- Last pinion of a micro servo: a wheel fixed to its top drives it, and it drives the output gear.
- Datum: its underside, mm. It runs greased on a fixed Ø1.2 pin, between a thrust shim at 0 and a stop at 3.1.
- Output gear: axis 5.8 away, 29 teeth, module 0.3, 25°, shift 0.045, tip Ø9.32, face from 0.1 to 1.6. Reduction 29:9.
- Wheel: brass, 1.15 thick, plain Ø2.9 bore, underside at 1.85; it must hold at any angle. Pressing it on closes this part's bore by about 0.005.
- Stall: 112 N on a tooth, 0.15 N m from the wheel. About 360 rpm.
- The shop cannot grind bores under 3 mm.
- 4,000 a year.

With 112 N on a tooth this small, I take 16MnCr5, turned, reamed, hobbed and case-hardened.

Nine teeth at 25° would be undercut without correction, since the limit is about 11. A profile shift of 0.3 brings the limit below 8 and thickens the roots.

The teeth run the full 3.0 length, so the hob passes straight through. Over the top 1.15 the blank is turned down to Ø2.98. These shortened teeth bite into the wheel's Ø2.9 bore like a straight knurl, at any angle, and the full teeth below form the stop. A taper over the first 0.3 centres the wheel. Whether this grip holds 0.15 N m must be tested.

The bore is reamed to 1.22: 0.015 of running play plus the 0.005 lost in pressing. It cannot be ground after hardening, so it is gauged before the wheel goes on. The wall under the roots is 0.455 past the lead-in.

The model, in CadQuery:

```python
"""Pinion 3."""

from math import acos, cos, pi, radians, sin, tan
import cadquery as cq

LEAD_IN, LEAD_ANGLE = 0.3, 30
FLARE = LEAD_IN * tan(radians(LEAD_ANGLE))  # by which the lead-in cone widens the bore's radius
PIN_A_D = 1.2
PIN_PLAY = 0.015
BORE_CLOSURE = 0.005  # by which a pressed wheel closes the thin-walled pinions on pin A; they are reamed that much larger
BORE_A = PIN_A_D + PIN_PLAY + BORE_CLOSURE
MODULE = 0.3
TEETH, SHIFT, ANGLE, TIP_D, THINNING, WIDTH = 9, 0.3, 25, 3.44, 0.01, 3.0
ROOT_ROUND, TOOTH_CHAMFER = 0.3 * MODULE, 0.1  # height of the round root; chamfer on the pinions' tooth ends
STUB_BORE, STUB_LENGTH = 2.9, 1.15
STUB_GRIP, STUB_TAPER = 0.08, 0.08  # interference, and by how much the radius falls along the lead-in


def polar(r, angle):
    return (r * cos(angle), r * sin(angle))


def gear_outline(tip_d):
    """Involute teeth with round roots, the first one on +X."""
    alpha, pitch = radians(ANGLE), 2 * pi / TEETH
    base, tip = MODULE * TEETH / 2 * cos(alpha), tip_d / 2
    root = MODULE * (TEETH - 2.5 + 2 * SHIFT) / 2
    thickness = MODULE * (pi / 2 + 2 * SHIFT * tan(alpha)) - THINNING
    heel = root + ROOT_ROUND
    flank = (base + tip) / 2

    def half(r):
        """Half the angle that a tooth takes up at that radius."""
        roll = acos(min(base / r, 1))
        return thickness / (MODULE * TEETH) + tan(alpha) - alpha - tan(roll) + roll

    outline = cq.Workplane("XY").moveTo(*polar(heel, -half(base)))
    for middle in (k * pitch for k in range(TEETH)):
        outline = (
            outline
            .lineTo(*polar(base, middle - half(base)))
            .threePointArc(polar(flank, middle - half(flank)), polar(tip, middle - half(tip)))
            .threePointArc(polar(tip, middle), polar(tip, middle + half(tip)))
            .threePointArc(polar(flank, middle + half(flank)), polar(base, middle + half(base)))
            .lineTo(*polar(heel, middle + half(base)))
            .threePointArc(polar(root, middle + pitch / 2), polar(heel, middle + pitch - half(base)))
        )
    return outline.close()


# The turned blank's outside, as (radius, height) from the underside up
tip, seat = TIP_D / 2, (STUB_BORE + STUB_GRIP) / 2
profile = [
    (tip - TOOTH_CHAMFER, 0),
    (tip, TOOTH_CHAMFER),
    (tip, WIDTH - STUB_LENGTH),
    (seat, WIDTH - STUB_LENGTH),
    (seat, WIDTH - LEAD_IN),
    (seat - STUB_TAPER, WIDTH),
]

# The cone at the mouth of the bore
lead_in = cq.Workplane(obj=cq.Solid.makeCone(BORE_A / 2 + FLARE, BORE_A / 2 - FLARE, 2 * LEAD_IN))

result = (
    cq.Workplane("XZ")
    .polyline([(0, 0), *profile, (0, WIDTH)])
    .close()
    .revolve(360, (0, 0, 0), (0, 1, 0))
    .intersect(gear_outline(TIP_D + 0.02).extrude(WIDTH))
    .cut(cq.Workplane("XY").circle(BORE_A / 2).extrude(WIDTH))
    .cut(lead_in)
)
```
